Design the piece that ties a holding brake's friction disc to the motor shaft. The disc must slide freely along it but turn with hardly any play.

Datum: a shoulder on the shaft, 14 mm across, z rearward.
- Shaft behind the shoulder: 12.02 mm across, 9 mm long. A 4 x 4 x 8 mm key, its middle at z = 4.25, stands up to 7.5 mm from the axis.
- Disc: resin-bonded. Its hole has twelve straight slots, 4.12 mm wide and reaching 34.5 mm across, in a 30.5 mm circle. The slots lie between z = -0.25 and 2.95, and the hole's front edge is chamfered 0.25 mm all round. At assembly the disc slides on from the rear.
- A fixed plate with a 36 mm hole surrounds the hub from z = 3.35 to 7.15; a wall stands at z = 9.4.
- Torque: 3.9 N m, both ways. Play between disc and hub: below 0.5 degrees.
- Dry, with some lining dust.
- 20,000 a year.

Twelve teeth and a keyway in a short, straight piece suit powder pressing: the die forms them all, and only the bore is ground.

The teeth are 4 mm wide, 30 mm across the roots and 34 mm across the tips. In 4.12 mm slots that gives 0.12 mm at 16 mm radius, or 0.43 degrees. Spread over twelve teeth, 3.9 N m presses the soft disc with only about 6 MPa.

The disc uses just the first 3 mm. The hub is 8.5 mm long to give its seat on the shaft length and to cover the key. The 12 mm bore is a 0.02 mm press fit. If that fit gave nothing, the key's 4 mm straight part would bear about 110 MPa, which sintered steel stands.

The rear ends of the teeth are chamfered 1 mm at the tips, which keeps their corners off the slots' ends. A 0.2 mm flat beside the chamfer spares the punch a knife edge. The teeth stay 4 mm wide there, so it is the 0.25 mm chamfer round the disc's hole that leads them into the slots, once the disc is turned to within about 1 degree.

CAD program (build123d, mm):

```python
"""Brake hub. The teeth are chamfered at the rear, where the disc slides on."""

from build123d import *

STEP_CHAMFER = 0.3
SPLINES = 12
SPLINE_ROOT_D = 30
SPLINE_TIP_D = 34
SPLINE_W = 4
HUB_BORE = 12
HUB_L = 8.5
HUB_Z = 142.6
HUB_NOSE = 1
HUB_KEY = (4, 8, 2.5, HUB_Z + HUB_L / 2)
KEY_PLAY = 0.02
HUB_KEYWAY = 1.8


def half_section(points):
    """A section to revolve about z, from (r, z) points; a third number rounds that corner."""
    with BuildSketch(Plane.XZ) as section:
        area = sum(a[0] * b[1] - b[0] * a[1] for a, b in zip(points, [*points[1:], points[0]]))
        Polygon(*[p[:2] for p in (points if area > 0 else points[::-1])], align=None)
        for r, z, radius in (p for p in points if len(p) == 3):
            fillet(section.vertices().sort_by_distance((r, z, 0))[0], radius)
    return section.sketch


def keyway(key, bore, depth):
    """The DIN 6885 keyway of a bore, toward +y."""
    with BuildSketch() as way:
        RectangleRounded(key[0] + KEY_PLAY, bore / 2 + depth, 0.2, align=(Align.CENTER, Align.MIN))
    return way.sketch


def spline_section(play=0):
    """The hub's straight-sided spline, with a tooth along y; with play, the hole that takes it."""
    with BuildSketch() as spline:
        with PolarLocations(SPLINE_TIP_D / 4 + play, SPLINES):
            RectangleRounded(SPLINE_TIP_D / 2 + 2 * play, SPLINE_W + play, 0.5)
        Circle(SPLINE_ROOT_D / 2 + 2 * play)
        fillet([v for v in spline.vertices() if abs(Vector(v).length - SPLINE_ROOT_D / 2 - 2 * play) < 0.001], 0.3)
    return spline.sketch


tip, land = SPLINE_TIP_D / 2, 0.2
with BuildPart() as hub:
    extrude(spline_section(), HUB_L)
    revolve(half_section([(tip - HUB_NOSE - land, HUB_L), (tip - land, HUB_L - HUB_NOSE), (tip + 1, HUB_L - HUB_NOSE), (tip + 1, HUB_L)]), mode=Mode.SUBTRACT)
    Hole(HUB_BORE / 2)
    chamfer([e for e in hub.edges().filter_by(GeomType.CIRCLE) if abs(e.radius - HUB_BORE / 2) < 0.01], STEP_CHAMFER)
    extrude(keyway(HUB_KEY, HUB_BORE, HUB_KEYWAY), HUB_L, mode=Mode.SUBTRACT)

result = hub.part
```
